240 a year, four to an aircraft: a closure for the open ends of the drone's landing skids. These are aluminium tubes, 10 mm outside and 6 mm inside, sawn square. The closure keeps mud and water out of the tube and covers its edge, so nobody is cut when the aircraft is handed out of a van.

It goes on last, by hand, and has to stay on through grass and vibration without adhesive. From the tube's end, 11 mm is bare before the next rubber foot, which is 12 mm across at that side. The ground is 7.5 mm below the tube's axis, and the closure shouldn't carry the aircraft. It's outdoors all year.

A push-on cup covers both the hole and the sawn edge; a plug would leave the edge bare. I mould it in EPDM for weather and grip, in a two-part mould that parts at the cup's mouth, so the cap draws straight off its core.

The bore is 9.6 mm and stretches onto the 10 mm tube. It covers 9 of the 11 mm that are free, which leaves a little room before the next foot. The outside is 12 mm, level with that foot's end and 1.5 mm clear of the ground.

The closed end is 3 mm thick, because the tube's edge pushes on it whenever the skid is knocked. A 4 mm radius round the end lets it slide through grass. The radius thins the rubber to about 1 mm at the bore's inner corner, which is where a cap would wear through first.

The part in build123d (millimetres):

```python
"""Skid cap."""

from build123d import *

SKID_D = 10
SKID_CAP_D, SKID_CAP_L, SKID_CAP_END, RUBBER_GRIP = 12, 12, 3, 0.4
HIGH = (Align.CENTER, Align.CENTER, Align.MAX)


def bore(d, depth):
    Cylinder(d / 2, depth, align=HIGH, mode=Mode.SUBTRACT)


RUBBER_BORE = SKID_D - RUBBER_GRIP

with BuildPart() as cap:
    with Locations((0, 0, SKID_CAP_END)):
        Cylinder(SKID_CAP_D / 2, SKID_CAP_L, align=HIGH)
    fillet(cap.edges().sort_by(Axis.Z)[-1], 4)
    bore(RUBBER_BORE, SKID_CAP_L)

result = cap.part
```
